- Hollow shaft that drives a strain wave gear from a ring motor, at up to 4,140 rpm; 1,500 a year. Heights z from the joint's rear face.
- From the rear: magnet ring, M25×0.5, z 13.5–19.5, which also locks the bearing; bearing bore Ø25, z 19.5–26.5; rotor bore Ø27, z 27–40; oil seal for Ø30, z 43.2–47.2; bearing bore Ø30, z 49–53.
- The front bearing goes on first, from the rear. The shaft then enters the waiting oil seal from the front, and the other three follow from the rear.
- Front: flexible bearing, bore Ø30, z 60.2–66.2, to be bent oval by 0.21 a side. Inside it a seal Ø25×2.5 from z 63.4.
- Within the shaft: a slow tube, Ø19.8, with a Ø20.56 sleeve from z 59.
- Loads: 1.06 N m, thrust 80 N both ways.
- Greased in front, dry behind.

Order of assembly sets the outline: diameters grow from the rear, so each piece passes the seats before its own. The collar, 31.6 mm across, stops the front bearing on one side and the flexible bearing on the other.

The shaft is 42CrMo4, turned from tempered bar, with the seats ground between centres. The cam is part of it, an oval of 30.43 by 29.59 mm. It is milled in one set-up with the front centre seat, so the ground seats run true to it.

The seal's track is hardened, and at 29.8 mm it is 0.2 mm under the bearing's bore. The front bearing passes without scratching it.

The bore is 22 mm, opened to 24 mm under rotor and seal to save mass. At 1.5 mm of wall there, 1.06 N m gives under 1 MPa of shear. Four slots in the rear end take a key that holds the shaft while the magnet ring is tightened.

CAD program (FreeCAD, mm):

```python
"""Motor shaft."""

import FreeCAD as App
import Part
from FreeCAD import Vector

EDGE = 0.3  # edge break and lead-in
CAM_D = 30
CAM_LIFT = 0.21
CAM_PRESS = 0.01
CAM_Z = 60.2
CAM_W = 6
OIL_SEAL = (30, 37, 4)
ROTOR_BORE_D = 27
ROTOR_Z = 27
ROTOR_L = 13
SHAFT_END_Z, SHAFT_BORE_D, CAM_BORE_D = 13.5, 22, 21.5
SHAFT_RELIEF_D, SHAFT_RELIEF_Z, SHAFT_RELIEF_TOP_Z = 24, 28.5, 55
ROTOR_STOP_D, JOURNAL_Z, JOURNAL_RAMP, COLLAR_D = 28.6, 42.5, 0.5, 31.6
JOURNAL_D = OIL_SEAL[0] - 0.2  # the front bearing passes over the seal's track without touching it
REAR_BEARING, REAR_BEARING_Z = (25, 37, 7), 19.5  # 6805
FRONT_BEARING, FRONT_BEARING_Z = (30, 37, 4), 49  # 6706
BEARING_PRESS = 0.01
ROTOR_PRESS = 0.04
TUBE_SEAL_D = 25
TUBE_SEAL_Z = 63.4
CENTRE_SEAT = 0.5
KEY_SLOTS, KEY_SLOT_W, KEY_SLOT_DEPTH = 4, 3, 1.5  # a tubular key holds the shaft here while the magnet ring is turned
NUT_D = 25
RUN_OUT_D = 24.2
RUN_OUT_Z = 18.5
RUN_OUT_W = 1.3


def broken(corners):
    """An outline in the XZ plane from corners (diameter, z) or (diameter, z, chamfer)."""
    points, outline = [Vector(c[0] / 2, 0, c[1]) for c in corners], []
    for k, (corner, at) in enumerate(zip(corners, points)):
        if len(corner) > 2:
            size = corner[2]
            back = (points[k - 1] - at).normalize()
            ahead = (points[(k + 1) % len(points)] - at).normalize()
            outline += [at + back * size, at + ahead * size]
        else:
            outline.append(at)
    return outline


def half_section(corners):
    """The half section of a turned piece, ready to revolve about z."""
    outline = broken(corners)
    return Part.Face(Part.makePolygon(outline + outline[:1]))


def ring_section(inner_d, outer_d, z, width):
    return half_section([(inner_d, z), (outer_d, z), (outer_d, z + width), (inner_d, z + width)])


SHAFT_TOP_Z, SHOULDER_Z, COLLAR_Z = CAM_Z + CAM_W, REAR_BEARING_Z + REAR_BEARING[2], FRONT_BEARING_Z + FRONT_BEARING[2]
THREAD_D, BEARING_SEAT_D, ROTOR_SEAT_D = NUT_D - 0.05, REAR_BEARING[0] + BEARING_PRESS, ROTOR_BORE_D + ROTOR_PRESS
FRONT_JOURNAL_D = FRONT_BEARING[0] + BEARING_PRESS
SHAFT_SECTION = [
    (SHAFT_BORE_D, SHAFT_END_Z, EDGE), (THREAD_D, SHAFT_END_Z, EDGE), (THREAD_D, RUN_OUT_Z),
    (BEARING_SEAT_D, RUN_OUT_Z + RUN_OUT_W), (BEARING_SEAT_D, SHOULDER_Z), (ROTOR_SEAT_D, SHOULDER_Z, EDGE), (ROTOR_SEAT_D, ROTOR_Z + ROTOR_L),
    (ROTOR_STOP_D, ROTOR_Z + ROTOR_L), (JOURNAL_D, JOURNAL_Z), (JOURNAL_D, FRONT_BEARING_Z - JOURNAL_RAMP), (FRONT_JOURNAL_D, FRONT_BEARING_Z),
    (FRONT_JOURNAL_D, COLLAR_Z), (COLLAR_D, COLLAR_Z), (COLLAR_D, SHAFT_TOP_Z),
    (TUBE_SEAL_D, SHAFT_TOP_Z, CENTRE_SEAT), (TUBE_SEAL_D, TUBE_SEAL_Z), (CAM_BORE_D, TUBE_SEAL_Z, EDGE),
    (CAM_BORE_D, SHAFT_RELIEF_TOP_Z), (SHAFT_BORE_D, SHAFT_RELIEF_TOP_Z),
]


def cam_oval(d=CAM_D + CAM_PRESS):
    # The cam is finish-milled with the centre seat on which the shaft is then ground; a gear maker has a cam grinder
    ellipse = Part.Ellipse(Vector(0, 0, CAM_Z), d / 2 + CAM_LIFT, d / 2 - CAM_LIFT)
    return Part.Face(Part.Wire(ellipse.toShape()))


AXIS = Vector(0, 0, 1)

shaft = half_section(SHAFT_SECTION).revolve(Vector(), AXIS, 360)
shaft = shaft.cut(ring_section(RUN_OUT_D, COLLAR_D, RUN_OUT_Z, RUN_OUT_W).revolve(Vector(), AXIS, 360))
shaft = shaft.cut(Part.makeCylinder(SHAFT_RELIEF_D / 2, SHAFT_RELIEF_TOP_Z - SHAFT_RELIEF_Z, Vector(0, 0, SHAFT_RELIEF_Z)))
shaft = shaft.removeSplitter()

around_cam = Part.makeCylinder(COLLAR_D, CAM_W, Vector(0, 0, CAM_Z)).cut(cam_oval().extrude(Vector(0, 0, CAM_W)))
shaft = shaft.cut(around_cam)
top = max(shaft.Faces, key=lambda f: f.CenterOfMass.z)
shaft = shaft.makeChamfer(EDGE, top.OuterWire.Edges)

slot = Part.makeBox(2 * KEY_SLOT_W, KEY_SLOT_W, KEY_SLOT_DEPTH, Vector(NUT_D / 2 - KEY_SLOT_W, -KEY_SLOT_W / 2, SHAFT_END_Z))
for k in range(KEY_SLOTS):
    shaft = shaft.cut(slot.rotated(Vector(), AXIS, k * 360 / KEY_SLOTS))

result = shaft
Part.show(result)
```
